We need the cross member that carries the rear edge of a machine bed inside a welded steel cabinet frame.

Datum: the middle of the member, on its axis; x right, y back, z up.
- It joins two side rails, 50 mm square, whose inner faces stand at x = ±420. Their axes lie at z = 0.
- Three steel pads, 34 mm square, are welded on top at x = -370, 0 and 370. Their undersides lie at z = 25, from y = -14 to 20.
- A backplate lies on the plane y = 25. M5 screws hold it at x = -360 and -200, z = 0. A cable tray is screwed over it at x = -40, 160 and 360, also M5.

Each pad brings up to 450 N, up or down, as the axes brake. The frame is powder coated and oven cured after welding. Indoors; 120 a year.

The member spans 840 mm and must offer flat faces 25 mm above and behind its axis. A 50 x 50 x 3 square tube in S235 does both, and welds to the side rails with plain square saw cuts.

With the ends taken as pinned, the middle sees 450 x 210 + 450 x 50 = 117,000 N mm. The tube's section modulus is about 7,800 mm³, so the stress is 15 MPa.

A 3 mm wall is too thin for a sound M5 thread. Five 7 mm holes in the rear face take rivet nuts instead, set after coating so that their threads stay clean. They lie at mid-height, where vertical bending strains the wall least.

Welding closes both ends. A 5.5 mm hole in the underside, 60 mm from one end, vents the tube during welding and in the oven; the bending moment is small there.

The part in build123d (millimetres):

```python
"""Bed rear rail."""

from typing import NamedTuple
from build123d import *

UP = (0, 0, 1)
DOWN = (0, 0, -1)
FRONT = (0, -1, 0)
BACK = (0, 1, 0)
BOTH = (-1, 1)


def row(count, pitch, middle=0):
    return [middle + (k - (count - 1) / 2) * pitch for k in range(count)]


def about(size, middle=0):
    return middle - size / 2, middle + size / 2


SKIN = 1.52
DECK = 2.66
THICK = 12.7
SLAB = 19.05
TUBE, TUBE_WALL, TUBE_R = 50, 3, 6  # frame tube
DEPTH = 750
HEIGHT = 1305
INNER = 470  # half the width between the side covers
RECESS = 100
SIDE_X = INNER - TUBE / 2
SPAN = 2 * (INNER - TUBE)
BASE_Z, TOP_Z, DOOR_RAIL_Z = 150, HEIGHT - SKIN - TUBE / 2, 970
TOE_Y, FRONT_Y, REAR_Y = SKIN + TUBE / 2, RECESS + SKIN + TUBE / 2, DEPTH - SKIN - TUBE / 2
MID_Y, BED_REAR_Y, TOP_REAR_Y, TOP_END = 435, 395, 685, 718
FLOOR_Z = BASE_Z + TUBE / 2
POST_L = TOP_Z - BASE_Z - TUBE
BACK_Y = BED_REAR_Y + TUBE / 2
FOOT_Y = 45
LEAD_IN = 0.5
SEAT_Z = 915
SEAT_DEEP = 2
BED_Z = SEAT_Z + SEAT_DEEP - SLAB
SHIM = 1
BED_RAIL_Z = BED_Z - SHIM - THICK - TUBE / 2
RISER_Z = (900, 1190)
RIVET_NUT = (7, 4.3, 9.8)  # M5, small countersunk head: its hole, and where its thread begins and ends once it is set


class Screws(NamedTuple):
    """A set of screws: each seat is the place under a head, and grip is what lies between it and the thread."""
    m: int
    length: float
    grip: float
    seats: list
    head: str = "Cap"

    def into(self, frame):
        return self._replace(seats=[frame.inverse() * s for s in self.seats])

    def out_of(self, frame):
        return self._replace(seats=[frame * s for s in self.seats])


def facing(way, points):
    return [Location(Plane(p, z_dir=way)) for p in points]


TOE_SCREWS = Screws(5, 12, SKIN, facing(FRONT, [(x, 0, 144) for x in row(3, 412)]), "Button")
RECESS_SCREWS = Screws(5, 12, SKIN, facing(FRONT, [(s * SIDE_X, RECESS, 436) for s in BOTH]), "Button")
BAND_SCREWS = Screws(5, 12, SKIN, facing(UP, [(x, FRONT_Y - 10, HEIGHT) for x in row(3, 380)]), "Button")
ROOF_SCREWS = Screws(5, 12, SKIN, facing(UP, [(x, y, HEIGHT) for x in row(3, 290) for y in (FRONT_Y + 11, TOP_REAR_Y)]), "Button")
HATCH_SCREWS = Screws(5, 12, SKIN, facing(BACK, [(s * SIDE_X, DEPTH, z) for s in BOTH for z in (1020, 1225)] + [(0, DEPTH, DOOR_RAIL_Z)]), "Button")
FLOOR_SCREWS = Screws(5, 12, DECK, facing(UP, [(x, y, FLOOR_Z + DECK) for x in row(2, 700) for y in (TOE_Y + 12, REAR_Y - 12)]), "Button")
BACK_FOOT_SCREWS = Screws(5, 16, 2 * DECK, facing(UP, [(x, MID_Y + 9, FLOOR_Z + 2 * DECK) for x in row(3, 360)]), "Button")
BACK_TOP_SCREWS = Screws(5, 12, DECK, facing(BACK, [(x, BACK_Y + DECK, BED_RAIL_Z) for x in (-360, -200)]), "Button")
X_TRAY_SCREWS = Screws(5, 16, 2 * DECK, facing(BACK, [(x, BACK_Y + 2 * DECK, BED_RAIL_Z) for x in (-40, 160, 360)]), "Button")
RISER_SCREWS = Screws(5, 16, 3, facing(FRONT, [(435, FRONT_Y - TUBE / 2 - 3, z) for z in (RISER_Z[0] - 12, RISER_Z[1] + 12)]), "Button")
CUT = Mode.SUBTRACT
UNDER = (Align.CENTER, Align.CENTER, Align.MAX)


def drill(seats, d, depth, start=0):
    with Locations(*[s * Pos(0, 0, -start) for s in seats]):
        Cylinder(d / 2, depth, align=UNDER, mode=CUT)


def bore(seat, d, depth):
    """A seat for a bearing, spigot or rivet nut, with its lead-in."""
    drill([seat], d, depth)
    with Locations(seat):
        Cone(d / 2, d / 2 + LEAD_IN, LEAD_IN, align=UNDER, mode=CUT)


def box_tube(w, h, wall, r, x):
    with BuildSketch(Plane.YZ.offset(x[0])) as section:
        RectangleRounded(w, h, r)
        RectangleRounded(w - 2 * wall, h - 2 * wall, r - wall, mode=CUT)
    extrude(section.sketch, x[1] - x[0])


def along_y(x, y0, y1, z):
    return Pos(x, (y0 + y1) / 2, z) * Rot(0, 0, 90)


def upright_at(x, y):
    return Pos(x, y, FLOOR_Z + POST_L / 2) * Rot(0, -90, 0)


FRAME = {  # length, places, the screws whose rivet nuts it takes
    "Base side rail": (DEPTH - 2 * SKIN, [along_y(s * SIDE_X, 0, DEPTH, BASE_Z) for s in BOTH], []),
    "Toe rail": (SPAN, [Pos(0, TOE_Y, BASE_Z)], [TOE_SCREWS, FLOOR_SCREWS]),
    "Base middle rail": (SPAN, [Pos(0, MID_Y, BASE_Z)], [BACK_FOOT_SCREWS]),
    "Base rear rail": (SPAN, [Pos(0, REAR_Y, BASE_Z)], [FLOOR_SCREWS]),
    "Front post left": (POST_L, [upright_at(-SIDE_X, FRONT_Y)], [RECESS_SCREWS]),
    "Front post right": (POST_L, [upright_at(SIDE_X, FRONT_Y)], [RECESS_SCREWS, RISER_SCREWS]),
    "Rear post": (POST_L, [upright_at(s * SIDE_X, REAR_Y) for s in BOTH], [HATCH_SCREWS]),
    "Waist rail": (REAR_Y - FRONT_Y - TUBE, [along_y(s * SIDE_X, FRONT_Y, REAR_Y, BED_RAIL_Z) for s in BOTH], []),
    "Bed front rail": (SPAN, [Pos(0, FRONT_Y, BED_RAIL_Z)], []),
    "Bed rear rail": (SPAN, [Pos(0, BED_REAR_Y, BED_RAIL_Z)], [BACK_TOP_SCREWS, X_TRAY_SCREWS]),
    "Door rail": (SPAN, [Pos(0, REAR_Y, DOOR_RAIL_Z)], [HATCH_SCREWS]),
    "Top side rail": (TOP_END - FRONT_Y + TUBE / 2, [along_y(s * SIDE_X, FRONT_Y - TUBE / 2, TOP_END, TOP_Z) for s in BOTH], []),
    "Top front rail": (SPAN, [Pos(0, FRONT_Y, TOP_Z)], [BAND_SCREWS, ROOF_SCREWS]),
    "Top rear rail": (SPAN, [Pos(0, TOP_REAR_Y, TOP_Z)], [ROOF_SCREWS]),
}


def rivet_nuts(name):
    """Their seats on the tube, in its own frame."""
    length, places, screws = FRAME[name]
    seats = [seat * Pos(0, 0, -s.grip) for s in screws for seat in s.into(places[0]).seats]
    return [seat for seat in seats if abs(seat.position.X) < length / 2 and max(abs(seat.position.Y), abs(seat.position.Z)) < TUBE / 2 + 0.01]


name = "Bed rear rail"

length = FRAME[name][0]
with BuildPart() as tube:
    box_tube(TUBE, TUBE, TUBE_WALL, TUBE_R, about(length))
    for seat in rivet_nuts(name):
        bore(seat, RIVET_NUT[0], TUBE_WALL)
    if name == "Base side rail":  # room for the studs of the feet
        drill(facing(DOWN, [(s * (DEPTH / 2 - FOOT_Y), 0, -TUBE / 2) for s in BOTH]), 25, TUBE_WALL)
    else:  # vent for welding and the oven
        drill(facing(DOWN, [(length / 2 - 60, 0, -TUBE / 2)]), 5.5, TUBE_WALL)

result = tube.part
```
